Housing for the last joint of a welding robot, 400 a year. It swings 130° either way between two prongs, whose inner faces are at y = ±62 mm. Round the bend axis, a boss of 51 mm radius comes in to y = −36.

Datum: the wrist centre; y is the bend axis, x the tool axis. The bend reducer's output, 54 mm across with eight M4 threads on a 38 mm circle, faces the housing at y = −32. Its screws can only be reached from the far side. At y = 58 a bearing carrier sits on the housing, with a 50 mm pilot and four M3 screws on a 58 mm circle.

The tool reducer seats at x = 110, with a 90 mm body 27.5 mm deep and twelve M4 screws on a 102 mm circle. A shaft parallel to x, at y = 36, drives it through greased gears; its 28 mm bearings lie from x = 28 to 62.

A 20 mm torch cable enters from behind along x, and goes on through a 28 mm sleeve that turns with the tool. A 28 × 40 × 7 mm shaft seal on the sleeve, from x = 55 to 62, holds back the grease. To set the bend's zero, a 4 mm gauge pin goes through the far prong into the housing at x = 46.5, z = 16.9; to set the tool's, a 3 mm blade lies in notches under the tool flange and the housing's front rim. An earth lead ends on the housing under an M3 screw at x = 96, y = −55. Peak torques are 70 N m in bend and 50 N m at the tool.

The housing combines a cable passage, a gear room and seats for two crossed drives. An A356-T6 sand casting brings the hollows, and milling from three sides brings the seats.

A slot 34 mm wide leaves 7 mm on each side of the torch cable. One cheek beside it bolts to the bend reducer, and the block on the other side holds the gears.

The reducer's screws are reached through a 47 mm bore, cut from the far face across the slot to y = −22. It also faces their seat, 5 mm below the cheek's inner side, so the 4 mm heads stay out of the cable's way. A sealing cap can then shut the gear room in the same bore. At 70 N m each screw must hold 70/(8 × 0.019) = 460 N by friction, which takes 3.1 kN of preload at 0.15.

The barrel is 115 mm across, 4.5 mm clear of each prong. Behind the tool reducer is an 84 mm gear room.

The part in FreeCAD (millimetres):

```python
"""Wrist body."""

import math

import FreeCAD as App
import Part
from FreeCAD import Vector


def pos(x, y, z=0):
    return App.Placement(Vector(x, y, z), App.Rotation())


def rot(axis, angle):
    return App.Placement(Vector(0, 0, 0), App.Rotation(axis, angle))


X, Y, Z = Vector(1, 0, 0), Vector(0, 1, 0), Vector(0, 0, 1)
DRAFT = 1.5
STOCK = 3  # left on the faces of castings that are machined
LEAD_IN = 0.5
PITCH = {3: 0.5, 4: 0.7, 5: 0.8, 6: 1, 8: 1.25, 10: 1.5, 12: 1.75, 16: 2}
TAP_DRILL = {3: 2.5, 4: 3.3, 5: 4.2, 6: 5, 8: 6.8, 10: 8.5, 12: 10.2, 16: 14}
CLEAR = {3: 3.4, 4: 4.5, 5: 5.5, 6: 6.6, 8: 9, 10: 11, 12: 13.5, 16: 17.5}
THREAD_DEPTH = 2.5  # diameters, in a blind hole
DRILL_PAST = 3  # pitches
PLUG_D = 10
REAMING = 0.2  # left in a hole by the drill before the reamer
WRIST_ZERO_PIN = 4
ZERO_DEPTH = 10
NOTCH_W = 3
NOTCH_DEPTH = 2.5
NOTCH_L = 6
DOWN = rot(X, 180)
NEAR = rot(X, 90)
FAR = rot(X, -90)
AHEAD = rot(Y, 90)
BEHIND = rot(Y, -90)


def polar(radius, angle):
    return radius * math.cos(math.radians(angle)), radius * math.sin(math.radians(angle))


def ring(circle, count, first=0):
    return [pos(*polar(circle / 2, first + 360 * k / count)) for k in range(count)]


def on(frame, places):
    return [frame * place for place in places]


def lifted(places, height):
    return [place * pos(0, 0, height) for place in places]


def oblong(width, height, radius, x=0, y=0):
    """The four corner circles of a rounded rectangle."""
    return [(x + a * (width / 2 - radius), y + b * (height / 2 - radius), radius)
            for a, b in ((1, 1), (-1, 1), (-1, -1), (1, -1))]


# strain wave reducer, size 17, high torque, hollow, 100 to 1, 31 N m, with crossed roller bearing
WAVE_J5 = {"flange": 7, "out": 20, "output": 54, "out_circle": 38, "out_count": 8, "out_screw": 4}
# strain wave reducer, size 25, hollow, 30 to 1, 27 N m, with crossed roller bearing
WAVE_J6 = {"circle": 102, "count": 12, "screw": 4, "body": 90, "depth": 27.5}
WAVE_PILOT = 2
DRILL_POINT = 0.3  # of a 118 degree drill, in diameters
J5_ZERO = polar(49.5, 20)
J5_SEAT_Y = 45
J6_AXIS = AHEAD * rot(Z, 90)  # z along J6, x to the far side, y up
J5_OUT_Y = J5_SEAT_Y - (WAVE_J5["out"] - WAVE_J5["flange"])
WRIST_GAP, WRIST_CHEEK_R, WRIST_BLOCK_R, WRIST_BLOCK_Y, CHEEK_SEAT_Y = 17, 33, 36, 58, 22
WRIST_R, WRIST_REAR, J6_SEAT_X, J6_FLOOR_X, J6_ROOM = 57.5, 53, 110, 62, 84
WRIST_EARTH = pos(96, 2.5 - WRIST_R, 0) * NEAR * rot(Z, -60)
WRIST_EARTH_FLAT, WRIST_EARTH_SCREW, WRIST_EARTH_THREAD = [(0, 0, 6), (14, 0, 6)], 3, 6
J6_MODULE = 1
J6_GEAR_TEETH = 48
J6_PINION_TEETH = 24
J6_OFFSET = J6_MODULE * (J6_GEAR_TEETH + J6_PINION_TEETH) / 2
PINION_ROOM = 30
# grease for the mitre gears and for the spur gears
WRIST_PORTS, WRIST_PORT_DEPTH = [pos(-WRIST_BLOCK_R, 38, 0) * BEHIND, pos(74, 0, -52.5) * DOWN], 19
SEAT_PILOT = 50
SEAT_PILOT_L = 3
SEAT_SCREWS = ring(58, 4, 45)
END_CAP = (47, 4)
SHORT_BEARING = (12, 28, 8)
SHORT_SEAT_X = 28
SHORT_SHOULDER = 26
RETAINERS = [pos(J6_OFFSET, 0, J6_FLOOR_X) * pos(*polar(17.5, a)) for a in (112, -112)]
J6_SLEEVE_D = 28
J6_SEAL = (J6_SLEEVE_D, 40, 7)


def tangents(circles, inset=0):
    """The arcs of an outline that runs anticlockwise round circles (x, y, radius): x, y, radius, first angle, sweep."""
    ways = [math.atan2(b[1] - a[1], b[0] - a[0]) - math.acos((a[2] - b[2]) / math.dist(a[:2], b[:2]))
            for a, b in zip(circles, [*circles[1:], circles[0]])]
    return [(x, y, r - inset, ways[k - 1], (ways[k] - ways[k - 1]) % math.tau)
            for k, (x, y, r) in enumerate(circles)]


def joined(arcs):
    """A closed wire through arcs of three points, or single corner points, with lines between them."""
    edges = []
    for a, b in zip(arcs, [*arcs[1:], arcs[0]]):
        if len(a) == 3:
            edges.append(Part.Arc(*a).toShape())
        edges.append(Part.LineSegment(a[-1], b[0]).toShape())
    return Part.Wire(edges)


def outline(circles, z, inset=0):
    if len(circles) == 1:
        x, y, r = circles[0]
        return Part.Wire([Part.makeCircle(r - inset, Vector(x, y, z))])
    return joined([[Vector(x + r * math.cos(a + sweep * t), y + r * math.sin(a + sweep * t), z) for t in (0, 0.5, 1)]
                   for x, y, r, a, sweep in tangents(circles, inset)])


def prism(circles, low, high):
    return Part.Face(outline(circles, low)).extrude(Vector(0, 0, high - low))


def pad(circles, root, tip, edge):
    """A cast block that has the outline at its tip, widens toward its root by the draft, and has the tip's edge rounded."""
    spread = abs(tip - root) * math.tan(math.radians(DRAFT))
    block = Part.makeLoft([outline(circles, root, -spread), outline(circles, tip)], True, True)
    return block.makeFillet(edge, [e for e in block.Edges if abs(e.CenterOfMass.z - tip) < 1e-4])


def half_section(profile):
    """A face to revolve about z, through corners (radius, height) or (radius, height, rounding)."""
    corners = [Vector(c[0], 0, c[1]) for c in profile]
    arcs = []
    for k, c in enumerate(profile):
        p = corners[k]
        if len(c) == 2:
            arcs.append([p])
            continue
        rounding = c[2]
        u = (corners[k - 1] - p).normalize()
        v = (corners[(k + 1) % len(corners)] - p).normalize()
        half = u.getAngle(v) / 2
        reach = rounding / math.tan(half)
        middle = (u + v).normalize() * (rounding / math.sin(half) - rounding)
        arcs.append([p + u * reach, p + middle, p + v * reach])
    return Part.Face(joined(arcs))


def turned(profile):
    return half_section(profile).revolve(Vector(0, 0, 0), Z, 360)


def bored(*steps, lead=0):
    """A stepped bore below a face: (diameter, depth) from the mouth down, or (diameter, depth, lead-in) for a seat further in. It clears the stock over the face too."""
    mouth = steps[0][0] / 2
    profile, top = [(0, 2 * STOCK), (mouth + lead, 2 * STOCK)], None
    if lead:
        profile += [(mouth + lead, 0), (mouth, -lead)]
    for d, depth, *edge in steps:
        if top:
            profile += [(d / 2 + edge[0], -top), (d / 2, -top - edge[0])] if edge else [(d / 2, -top)]
        profile.append((d / 2, -depth))
        top = depth
    return turned([*profile, (0, -top)])


def reamed(d, depth, past):
    """A blind hole for a pin, with the end of its drill, which on the mill goes past the reamer."""
    r, drill = d / 2, d - REAMING
    return turned([(0, 1), (r, 1), (r, -depth), (drill / 2, -depth), (drill / 2, -depth - past),
                   (0, -depth - past - DRILL_POINT * drill * 0.6)])


def zero_notch(radius, top, length):
    """In the underside of a rim about z."""
    return prism([(0, NOTCH_DEPTH - NOTCH_W / 2 - radius, NOTCH_W / 2), (0, -radius - NOTCH_W, NOTCH_W / 2)],
                 top - length, top + 1)


def tapped(d, blind=0):
    """A blind thread below a face, with its tap drill."""
    depth = blind or THREAD_DEPTH * d
    r, end = TAP_DRILL[d] / 2, depth + DRILL_PAST * PITCH[d]
    return turned([(0, 1), (d / 2, 1), (d / 2, -depth), (r, -depth), (r, -end),
                   (0, -end - r * math.tan(math.radians(20)))])


def drilled(d, depth):
    return Part.makeCylinder(d / 2, depth + 1, Vector(0, 0, -depth))


def faced(circles, height=2 * STOCK):
    return prism(circles, 0, height)


def disc(d):
    return [(0, 0, d / 2)]


def placed(place, shape):
    return shape.transformed(place.toMatrix())


def cut(body, places, tool):
    return body.cut([placed(place, tool) for place in places]).removeSplitter()


J6_SEAT = J6_AXIS * pos(0, 0, J6_SEAT_X)
CHEEK_FACE, BLOCK_FACE = pos(0, -J5_OUT_Y - WAVE_PILOT, 0) * NEAR, pos(0, WRIST_BLOCK_Y, 0) * FAR
J5_OUT_SCREWS = on(pos(0, -CHEEK_SEAT_Y, 0) * FAR, ring(WAVE_J5["out_circle"], WAVE_J5["out_count"]))
WRIST_ZERO = pos(J5_ZERO[0], WRIST_BLOCK_Y, J5_ZERO[1]) * FAR


def wrist_outside():
    barrel = turned([(0, WRIST_REAR - 1), (47, WRIST_REAR + 3, 6), (WRIST_R, 86, 30),
                     (WRIST_R, J6_SEAT_X + STOCK, 2), (0, J6_SEAT_X + STOCK)])
    cheek = pad([(0, 0, WRIST_CHEEK_R), (62, 0, 31)], 0, J5_OUT_Y + WAVE_PILOT + STOCK, 2)
    block = pad([(0, 0, WRIST_BLOCK_R), (70, 0, 29)], 0, WRIST_BLOCK_Y + STOCK, 4)
    outside = placed(J6_AXIS, barrel).fuse(placed(NEAR, cheek)).removeSplitter()
    return outside.fuse(placed(FAR, block)).removeSplitter()


def wrist_core():
    """The gap in which the torch cable swings, its way along J6, and the gear room."""
    room = turned([(0, 40), (15, 40), (15, J6_FLOOR_X + STOCK, 2), (J6_ROOM / 2 - STOCK, J6_FLOOR_X + STOCK, 3),
                   (J6_ROOM / 2 - STOCK, J6_SEAT_X + STOCK), (0, J6_SEAT_X + STOCK)])
    gap = prism(oblong(120, 2 * WRIST_GAP, 6, WRIST_REAR - 59.5), -60, 60)
    return gap.fuse(placed(J6_AXIS, room))


wrist = wrist_outside().cut(wrist_core()).removeSplitter()
# cheek on the J5 output
wrist = cut(wrist, [CHEEK_FACE], faced(disc(2 * WRIST_REAR - 1)))
wrist = cut(wrist, [CHEEK_FACE], bored((WAVE_J5["output"], WAVE_PILOT), lead=LEAD_IN))
wrist = cut(wrist, J5_OUT_SCREWS, drilled(CLEAR[WAVE_J5["out_screw"]], 14))
wrist = cut(wrist, [WRIST_EARTH], faced(WRIST_EARTH_FLAT))
wrist = cut(wrist, [WRIST_EARTH], tapped(WRIST_EARTH_SCREW, blind=WRIST_EARTH_THREAD))
# room of the bevel gears
wrist = cut(wrist, [BLOCK_FACE], faced(oblong(170, 100, 10, 35)))
wrist = cut(wrist, [BLOCK_FACE], bored((SEAT_PILOT, SEAT_PILOT_L + 1),
                                       (END_CAP[0], WRIST_BLOCK_Y + CHEEK_SEAT_Y, LEAD_IN), lead=LEAD_IN))
wrist = cut(wrist, on(BLOCK_FACE, SEAT_SCREWS), tapped(3))
wrist = cut(wrist, [WRIST_ZERO], reamed(WRIST_ZERO_PIN, ZERO_DEPTH, 1))
wrist = cut(wrist, lifted(WRIST_PORTS, STOCK), drilled(PLUG_D, WRIST_PORT_DEPTH))
# J6 reducer, spur gears and the short shaft
floor = J6_SEAT_X - J6_FLOOR_X
wrist = cut(wrist, [J6_SEAT], faced(disc(2 * WRIST_R + 6)))
wrist = cut(wrist, [J6_SEAT], bored((WAVE_J6["body"], WAVE_J6["depth"] + 1), (J6_ROOM, floor),
                                    (J6_SEAL[1], floor + J6_SEAL[2], LEAD_IN),
                                    (J6_SLEEVE_D + 6, floor + 12), lead=LEAD_IN))
wrist = cut(wrist, [J6_SEAT * pos(J6_OFFSET, 0)], bored((PINION_ROOM, floor),
                                                        (SHORT_BEARING[1], J6_SEAT_X - SHORT_SEAT_X, LEAD_IN),
                                                        (SHORT_SHOULDER, J6_SEAT_X - 19)))
wrist = cut(wrist, on(J6_AXIS, RETAINERS), tapped(3))
wrist = cut(wrist, [J6_AXIS], zero_notch(WRIST_R, J6_SEAT_X, NOTCH_L))
wrist = cut(wrist, on(J6_SEAT, ring(WAVE_J6["circle"], WAVE_J6["count"], 15)), tapped(WAVE_J6["screw"]))

result = wrist
Part.show(result)
```
